This is the iron of the ring magnet that lifts a pump's rotor; it also houses the landing bearings. Datum: its lower face and axis.
- A steel disc, 60 mm across, spins 0.4 mm below; its 19 mm hub comes up through the middle.
- Ring coil, open towards the disc: 30.2 inside, 51.8 outside, 10.5 high. Its two leads leave upward at radius 24, −45°, through 3.5 mm.
- Bearing pair from above: 28 outside, 14 high, standing 0.2 above the top face. Retainer screws: three M3 on 37 mm from 30°.
- Column above: face at 28 mm, with a recess 90.1 across.
- Four M4 screws pass through on an 80 mm circle, from 75°.
- Cables up to 6 mm thick come down at radius 27 to 33, at 45°, −45° and −135°, then run outside radius 45. They stay put when the yoke is taken off downward.
- 500 a year.

Steady flux needs no laminations, so plain S235 does: it carries flux well and turns easily. Nickel keeps rust off. The pole face and bearing seat are ground, since they set the gaps.

The coil groove runs from radius 15 to 26, 11 mm deep. The bearing seat begins at 14.2, so 3.2 mm of steel remain between their levels. The 21 mm bore clears the spinning hub by 1 mm.

Cables decide the rest. Closed holes would trap them, so four slots, 10 mm wide and one of them spare, open to the rim and the yoke slides off past the harness. Through the full height they reach in only to radius 31.5, outside the disc's rim at 30, so the pole facing it stays whole. In the top 15 mm they reach in to 21.5, which gives the cables an easy bend. The coil's lead hole opens into one of these pockets.

The part in CadQuery (millimetres):

```python
"""Upper yoke."""

import cadquery as cq

# a circle of holes: radius, start, angle, count
EDGE = 0.5
PITCH = {3: 0.5, 4: 0.7, 5: 0.8, 6: 1, 8: 1.25, 10: 1.5}
TAP_DRILL = {3: 2.5, 4: 3.3, 5: 4.2, 6: 5, 8: 6.8, 10: 8.5}
TAP_DEPTH = {3: 7, 4: 10, 5: 12, 6: 14, 8: 14, 10: 21}
CLEAR = {3: 3.4, 4: 4.5, 5: 5.5, 6: 6.6, 10: 12}
LOWER_BEARING = (15, 28, 7)
NIP = 0.2  # the outer rings stand out of their seats, so that the retainers clamp them
LOWER_RETAINER_SCREWS = (18.5, 30, 360, 3)
AXIAL_R = 45
AXIAL_BORE = 10.5
UPPER_YOKE_H = 28
AXIAL_COIL_R0, AXIAL_COIL_R1, AXIAL_COIL_H = 15, 26, 11
YOKE_SCREWS = (40, 75, 360, 4)
LEAD_HOLE = (24, -45, 360, 1)
LEAD_HOLE_D = 3.5
WIRE_SLOTS = (AXIAL_R, 45, 360, 4)  # open to the rim: the yoke comes off with the harness in place
WIRE_SLOT_R, WIRE_SLOT_W = 36.5, 10
BAY_R, BAY_DEPTH = 26.5, 15  # at the top the slots reach further in, so that the cables come down from the column in an easy bend
PAIR_SEAT = UPPER_YOKE_H + NIP - 2 * LOWER_BEARING[2]

bottom = cq.Workplane("XY")
top = cq.Workplane("XY", origin=(0, 0, UPPER_YOKE_H))

# turned body with the bearing seat and the coil groove
yoke = (
    bottom.circle(AXIAL_R)
    .extrude(UPPER_YOKE_H)
    .copyWorkplane(top)
    .cboreHole(2 * AXIAL_BORE, LOWER_BEARING[1], UPPER_YOKE_H - PAIR_SEAT)
    .faces(">Z").edges().chamfer(EDGE)
    .faces("<Z").edges(cq.selectors.RadiusNthSelector(-1)).chamfer(EDGE)
    .copyWorkplane(cq.Workplane("XY"))
    .circle(AXIAL_COIL_R1)
    .circle(AXIAL_COIL_R0)
    .cutBlind(AXIAL_COIL_H)
)

# wire slots and their bays
for r, depth in ((WIRE_SLOT_R, UPPER_YOKE_H), (BAY_R, BAY_DEPTH)):
    yoke = (
        yoke.copyWorkplane(top)
        .polarArray(*WIRE_SLOTS)
        .slot2D(2 * (AXIAL_R - r) + WIRE_SLOT_W, WIRE_SLOT_W)
        .cutBlind(-depth)
    )

# screw holes, lead hole and tapped holes
result = (
    yoke.copyWorkplane(top)
    .polarArray(*YOKE_SCREWS)
    .hole(CLEAR[4], UPPER_YOKE_H)
    .polarArray(*LEAD_HOLE)
    .hole(LEAD_HOLE_D, UPPER_YOKE_H)
    .polarArray(*LOWER_RETAINER_SCREWS)
    .hole(3, TAP_DEPTH[3])
    .polarArray(*LOWER_RETAINER_SCREWS)
    .hole(TAP_DRILL[3], TAP_DEPTH[3] + 3 * PITCH[3])
)
```
